Two folding blades meet a drone motor in this part, on the clockwise rotors only. Datum: motor axis and the motor's flat top; x toward the blades.

- Shaft: 3 mm, standing 3.6 mm high; it centres the propeller.
- Two pegs, 2 mm across and 2.2 mm high, at (2.4, 4.4) and (-2.4, -4.4), mark this hand.
- Motor cheeks at y ±7.3. Through each comes an M3 finger screw, axis at height 4.6; its cone point is 2.3 mm across at y ±5.9 and narrows inward at 20° a side over 2 mm. These screws alone hold the propeller down.
- Blade roots: 9.4 mm across, 3 mm thick, mid-height 4.6, on 3 mm pins at x ±10.5. Under each root a 6 mm wave washer, 0.5 mm high as fitted and sunk 0.3 mm into the root, presses on the lower jaw with 4 N. Below, each pin ends in a rolled rim over a 5 mm washer.
- An upper plate closes the blades in from height 6.1; it has a 5.9 x 3.9 mm spigot, 0.8 mm long.
- Each blade pulls about 200 N at 9,000 rpm; thrust 8 N, torque 0.12 N m.
- 400,000 a year.

Blade pull dominates. It splits between this part and the upper plate, so each pin puts 100 N into the lower jaw. That jaw is 2.9 mm thick, with a 1 mm counterbore that hides the pin's rolled end above the motor. The remaining 1.9 mm on a 3 mm pin bears 18 MPa, which glass-filled nylon carries.

Between the jaws stands a saddle 8.8 mm wide, leaving 1.4 mm round each blade root. Its two tapered cradles, open at the top, take the screws' cones. As the screws go in, the cones wedge the hub down on the motor, so no tool is needed.

The shaft hole is moulded small and reamed to 3.02 mm, because it alone sets the centring. The peg holes are 2.3 mm, loose enough not to fight the shaft; on a motor with mirrored pegs the hub cannot sit down. A socket of 6 × 4 mm locates the upper plate. All moulded features draw vertically, the cradles included, since they open upward.

The part in FreeCAD (millimetres):

```python
"""Propeller hub CW. The motor's flat top lies at z = 14.4 (BELL_TOP), not at 0."""

import math
import FreeCAD as App
import Part
from FreeCAD import Vector

DRAFT = 1.0
PLAY = 0.2
SHAFT_D = 3
SHAFT_Z = (-7.1, 18)
BELL_TOP = 14.4
EAR_OUT = 10.6
ROTOR_Z = 19
PIVOT_X = 10.5
ROOT_T = 3
ROOT_R = 4.7
JAW_R = 5
HUB_HALF = 7.1
BLADE_PIN_D, BLADE_PIN_HEAD, HUB_SCREW = 3, (5, 0.9), (3, 7, 6.4, 2.3)
HUB_CONE = (2.3, 2)
HUB_CONE_ANGLE = 20
HUB_SCREW_GAP = 0.3
HUB_KEYS, HUB_KEY_D, HUB_KEY_H = [(2.4, 4.4), (-2.4, -4.4)], 2, 2.2  # mirrored for the other hand, so that a propeller fits only its own motor
SIDES = (1, -1)


def polar(r, angle):
    return r * math.cos(math.radians(angle)), r * math.sin(math.radians(angle))


def slope(height, angle=DRAFT):
    return abs(height) * math.tan(math.radians(angle))


def arc(x, y, r, start, end):
    """Three points of an arc round (x, y)."""
    turns = [polar(r, angle) for angle in (start, (start + end) / 2, end)]
    return [(x + dx, y + dy) for dx, dy in turns]


def outline(turns, z):
    """A closed wire at z through corners (one point) and arcs (three points), joined by lines."""
    turns = [[Vector(x, y, z) for x, y in turn] for turn in turns]
    edges = []
    for turn, following in zip(turns, turns[1:] + turns[:1]):
        if len(turn) == 3:
            edges.append(Part.Arc(*turn).toShape())
        edges.append(Part.makeLine(turn[-1], following[0]))
    return Part.Wire(edges)


def rounded_box(x, y, r, z):
    """A rectangle of half sizes x and y with corners of radius r."""
    return outline([
        arc(x - r, y - r, r, 0, 90),
        arc(r - x, y - r, r, 90, 180),
        arc(r - x, r - y, r, 180, 270),
        arc(x - r, r - y, r, 270, 360),
    ], z)


def bore(d, z0, z1, at=(0, 0), draft=0.0):
    """A round hole of diameter d at z0, narrowing upward to z1 by the draft."""
    foot, height = Vector(at[0], at[1], z0), z1 - z0
    if draft:
        return Part.makeCone(d / 2, d / 2 - slope(height, draft), height, foot)
    return Part.makeCylinder(d / 2, height, foot)


def oblong(size, z0, z1, draft=DRAFT):
    """A round-ended slot at z0, narrowing toward z1."""
    reach = (size[0] - size[1]) / 2
    wires = []
    for z in (z0, z1):
        r = size[1] / 2 - slope(z - z0, draft)
        wires.append(outline([arc(reach, 0, r, -90, 90), arc(-reach, 0, r, 90, 270)], z))
    return Part.makeLoft(wires, True, True)


JAW_LOW, JAW_HIGH = ROTOR_Z - ROOT_T / 2 - PLAY, ROTOR_Z + ROOT_T / 2


def hub_plan(z, inset=0.0):
    """The jaw's outline at z, moved in by inset."""
    x, y = polar(JAW_R, 75)
    half = math.atan2(HUB_HALF - y, PIVOT_X + x - 3.9) / 2
    corner_x, corner_y = 3.9 - inset * math.tan(half), HUB_HALF - inset
    r = JAW_R - inset
    return outline([
        arc(PIVOT_X, 0, r, -75, 75),
        [(corner_x, corner_y)],
        [(-corner_x, corner_y)],
        arc(-PIVOT_X, 0, r, 105, 255),
        [(-corner_x, -corner_y)],
        [(corner_x, -corner_y)],
    ], z)


def hub_plate(z0, z1):
    """A jaw with its pin holes, drafted and counterbored toward z1."""
    plate = Part.makeLoft([hub_plan(z0), hub_plan(z1, slope(z1 - z0, 2))], True, True)
    for side in SIDES:
        plate = plate.cut(bore(BLADE_PIN_D + 0.05, z1, z0, (side * PIVOT_X, 0)))
        plate = plate.cut(bore(BLADE_PIN_HEAD[0] + 0.4, z1, z1 + BLADE_PIN_HEAD[1] + 0.1, (side * PIVOT_X, 0), 3))
    return plate


def cradle(y, r):
    """A U round the hub screws' axis, open upward."""
    top = JAW_HIGH + 1
    corners = [Vector(r, y, ROTOR_Z), Vector(r + 0.1, y, top), Vector(-r - 0.1, y, top), Vector(-r, y, ROTOR_Z)]
    edges = [Part.makeLine(a, b) for a, b in zip(corners, corners[1:])]
    edges.append(Part.Arc(corners[-1], Vector(0, y, ROTOR_Z - r), corners[0]).toShape())
    return Part.Wire(edges)


def make_propeller_hub_cw(reamed=True):
    (cone_d, cone_length), saddle, take_up = HUB_CONE, PIVOT_X - ROOT_R - 1.4, 0.5
    cone_y = EAR_OUT + HUB_SCREW_GAP - HUB_SCREW[1] + cone_length
    inset = slope(JAW_HIGH - JAW_LOW)
    block = Part.makeLoft([
        rounded_box(saddle, HUB_HALF - 0.3, 0.6, JAW_LOW),
        rounded_box(saddle - inset, HUB_HALF - 0.3 - inset, 0.6 - inset, JAW_HIGH),
    ], True, True)
    part = hub_plate(JAW_LOW, BELL_TOP).fuse(block).removeSplitter()
    # tapered seats for the two screws, the upper plate's socket, the shaft hole (moulded small, then reamed) and the holes for the motor's pegs
    for side in SIDES:
        seat = [cradle(side * (cone_y + run), cone_d / 2 + run * slope(1, HUB_CONE_ANGLE)) for run in (1.2, -cone_length - take_up)]
        part = part.cut(Part.makeLoft(seat, True, True))
    part = part.cut(oblong((6, 4), JAW_HIGH, SHAFT_Z[1] + 0.2))
    part = part.cut(bore(SHAFT_D + 0.02 if reamed else SHAFT_D - 0.3, BELL_TOP, JAW_HIGH))
    part = part.cut(bore(SHAFT_D + 0.6, BELL_TOP, BELL_TOP + 0.5, draft=45))
    for key in HUB_KEYS:
        part = part.cut(bore(HUB_KEY_D + 0.3, BELL_TOP, BELL_TOP + HUB_KEY_H + 0.2, key, 5))
    return part.removeSplitter()


result = make_propeller_hub_cw()
Part.show(result)
```
